To unseat a server power supply, a hand pulls this handle with up to 150 N; afterwards it folds down about 90°, clear of the mains plug. From the pivot axis (mm), the front panel lies 7.3 behind, and free space ends 22.2 below. The two ears' inner faces are at x=±36.6, each with a wave washer that wants a gap of 0.7; the pivot screws are M2, 2.5 long with a plain neck under a 3.1 shoulder that must seat on the handle. An inlet flange stands 2.6 out of the panel as far as x=-34.2, and a release tab fills x -35.2 to -24.8, from 6.3 in front of the axis back to the panel, 14.3 to 18.8 above it: the raised handle must not strike it. Yearly need: 100,000.

A pull of 150 N by one finger bends the bar, 3.5 x 8.5 over 69 between the hubs' middles, to 150 × 69 / 4 / 15.3 = 170 MPa. Zinc bears that and die casts to shape at this volume; unfilled plastic would not hold. The mould parts on the middle plane, with 1.5° of draft each way except on the heels' backs, and the casting is powder coated. The backs have 0.7°, enough for so short a face. The heels' inner faces, at x = ±34.5 on the middle plane, would grip the mould between them if they had none: their 1.5° is taken off the heel, 0.1 at its upper and lower edges.

The bar reaches 21.2 from the axis, within the 22.2 free below when folded. Swung up, it would hit the release tab, so a heel behind each hub, reaching 6.8 back, meets the panel after 9°. The heels are at most 1.4 thick, outside x = 34.5, where they pass the inlet's flange; further in, the hubs are round and clear it.

The hubs' outer faces at ±35.9 leave each washer its 0.7. They are 2.8 thick and tapped M2. A 2.1 bore, 0.5 deep, clears the screw's plain neck, so that the shoulder seats.

CAD program (FreeCAD, mm):

```python
"""Handle. About its pivot axis, x."""

import math

import FreeCAD as App
import Part
from FreeCAD import Vector

WIDTH = 76
T = 0.8
OUT = WIDTH / 2
IN = OUT - T
BOSS_H = 0.6
WAVE_GAP = 0.7
HANDLE_H, HANDLE_REACH, BAR_T, HUB_T, HANDLE_R, HANDLE_DRAFT = 8.5, 21.2, 3.5, 2.8, 5, 1.5
HANDLE_X = IN - BOSS_H - WAVE_GAP
PIVOT_THREAD = 2
NECK_BORE = (2.1, 0.5)  # in the hub, clear of the screw's plain neck, so that the shoulder seats
HEEL, HEEL_X, HEEL_R = 6.8, 34.5, 0.5  # behind each hub; it meets the panel and keeps the raised handle off the release tab
HUB_SINK = 3.2
X, Y, Z = Vector(1, 0, 0), Vector(0, 1, 0), Vector(0, 0, 1)


def rounded(corners):
    """A polygon; a corner (u, v, r) is rounded."""
    stops = []
    for before, corner, after in zip(corners[-1:] + corners[:-1], corners, corners[1:] + corners[:1]):
        p = Vector(*corner[:2])
        if len(corner) == 2:
            stops.append([p])
            continue
        r = corner[2]
        a = (Vector(*before[:2]) - p).normalize()
        b = (Vector(*after[:2]) - p).normalize()
        angle = a.getAngle(b) / 2
        setback = r / math.tan(angle)
        middle = p + (a + b).normalize() * (r / math.sin(angle) - r)
        stops.append([p + a * setback, middle, p + b * setback])
    edges = []
    for stop, following in zip(stops, stops[1:] + stops[:1]):
        if len(stop) == 3:
            edges.append(Part.Arc(*stop).toShape())
        edges.append(Part.LineSegment(stop[-1], following[0]).toShape())
    return Part.Wire(edges)


def inset(corners, d):
    """The corners of a counterclockwise polygon, its sides and roundings moved in by d."""
    moved = []
    for before, corner, after in zip(corners[-1:] + corners[:-1], corners, corners[1:] + corners[:1]):
        u, v, *radius = corner
        a = (Vector(u, v, 0) - Vector(*before[:2])).normalize()
        b = (Vector(*after[:2]) - Vector(u, v, 0)).normalize()
        k = d / (1 + a.dot(b))
        change = -d if a.cross(b).z > 0 else d
        moved.append((u - k * (a.y + b.y), v + k * (a.x + b.x), *[r + change for r in radius]))
    return moved


hub, bar, r = HANDLE_X - HUB_T, HANDLE_X - BAR_T, HANDLE_H / 2
half = [(HANDLE_X, -HANDLE_REACH, HANDLE_R), (HANDLE_X, HANDLE_H), (hub, HANDLE_H), (hub, -r, 20), (bar, BAR_T - HANDLE_REACH, 1.5)]
corners = half + [(-x, *rest) for x, *rest in reversed(half)]
top = inset(corners, r * math.tan(math.radians(HANDLE_DRAFT)))
handle = Part.makeLoft([rounded(corners), rounded(top).translated(Z * r)], True, True)
top_face = max(handle.Faces, key=lambda face: face.CenterOfMass.z)
handle = handle.makeFillet(0.7, top_face.Edges)
handle = handle.fuse(handle.mirror(Vector(), Z))

outline = Part.Face(rounded([(-OUT, r + 1), (-OUT, -r - 1), (0, -r - 1), (0, -r), (HEEL + 0.1, -r, r), (HEEL, r, HEEL_R), (0, r), (0, r + 1)]))
outline.Placement = App.Placement(X * -OUT, App.Rotation(Vector(1, 1, 1), 120))  # u along y, v along z
handle = handle.common(outline.extrude(X * (2 * OUT)))

# beside the inlet the hubs are round; the heels' inner faces lean outward from the middle plane, for draft
wide = HEEL_X + HANDLE_H * math.tan(math.radians(HANDLE_DRAFT))
around = Part.Face(Part.makePolygon([
    Vector(HEEL_X, 0, 0),
    Vector(wide, 0, HANDLE_H),
    Vector(-wide, 0, HANDLE_H),
    Vector(-HEEL_X, 0, 0),
    Vector(-wide, 0, -HANDLE_H),
    Vector(wide, 0, -HANDLE_H),
    Vector(HEEL_X, 0, 0),
])).extrude(Y * (2 * HANDLE_H))
around = around.cut(Part.makeCylinder(r, 2 * OUT, X * -OUT, X))
handle = handle.cut(around)

# the pivot's thread, with its countersink inside and its neck bore outside
thread_r, sink_r, neck_r = PIVOT_THREAD / 2, HUB_SINK / 2, NECK_BORE[0] / 2
neck = HANDLE_X - NECK_BORE[1]
sink_end = hub + sink_r - thread_r
pivot = Part.makeCylinder(sink_r, hub, Vector(), X).multiFuse([
    Part.makeCone(sink_r, thread_r, sink_end - hub, X * hub, X),
    Part.makeCylinder(thread_r, neck - sink_end, X * sink_end, X),
    Part.makeCylinder(neck_r, OUT - neck, X * neck, X),
])
handle = handle.cut(pivot).cut(pivot.mirror(Vector(), X))

result = handle.removeSplitter()
Part.show(result)
```
